Under the lid of a tube heater, a 6 mm silicone sponge presses on the tubes' caps. Design what backs the sponge and moves it 6 mm up and down. Datum: the spindle's axis, x forward, y across.

- The caps cover 81 mm in x and 132 mm in y. Their total push is 190 N at most, with the sponge squeezed about 1.4 mm; the ends should lag by well under half of that.
- The spindle has a 10 mm seat below a 20 mm collar. The seat is knurled and 0.08 mm oversize, to be pressed into the plate. Its end must finish flush underneath.
- The spindle's torque, about 0.2 N m and up to 1 N m at the end of its travel, has to be taken by two fixed posts at y = ±73.5 mm, up to 6.4 mm across.
- Limits: a bracket at x = 40.8 mm; side walls at y = ±77 mm; a housing 8.8 mm across at x = -13, y = -74.5 mm.
- It should weigh little, as the lid is lifted by hand.

Stiffness sets the thickness. The plate hangs from the spindle at its middle, so each half is a cantilever of 67.5 mm under half of 190 N. In 3 mm aluminium the ends bend about 0.3 mm, a fifth of the sponge's squeeze. In 2 mm it would be 1 mm, and the end rows would hardly be pressed. Steel would be stiffer but nearly three times as heavy.

The main area is 80 x 135 mm. That backs the caps to within 0.5 mm of their outer edges in x, and clears the bracket by 0.8 mm.

A tab 15 mm wide at each end reaches the posts and passes beside the housing. Open slots of 6.8 mm straddle the posts with about 0.4 mm of play or more, so the plate slides freely but cannot turn.

The 10 mm hole is countersunk to 11.6 mm from below, so the spindle's end can be riveted flush under the sponge. The seat's knurl bites into the hole, which keeps the spindle from turning in the plate. The outline is laser cut, the hole drilled, reamed to 10 H7 and countersunk, and the edges tumbled. A hole that is only drilled could come out 0.1 mm wide, and the knurl would lose its grip.

The model, in CadQuery:

```python
"""Pressure plate."""

import cadquery as cq

BOSS = 6.2
PAD = (80, 135, 6)
PLATE_T = 3
GUIDE_Y = 73.5
SPINDLE_SEAT = 10
RIVET = 0.8

plate = (
    cq.Workplane("XY")
    .box(PAD[0], PAD[1], PLATE_T, centered=(True, True, False))
    .union(
        cq.Workplane("XY").box(
            15, 2 * GUIDE_Y + 6, PLATE_T, centered=(True, True, False)
        )
    )
    .edges("|Z")
    .fillet(3)
    .faces(">Z")
    .workplane()
    .pushPoints([(0, -GUIDE_Y - 5), (0, GUIDE_Y + 5)])
    .slot2D(10 + BOSS + 0.6, BOSS + 0.6, 90)
    .cutThruAll()
    .faces("<Z")
    .workplane()
    .cskHole(SPINDLE_SEAT, SPINDLE_SEAT + 2 * RIVET, 90)
)

result = plate
```
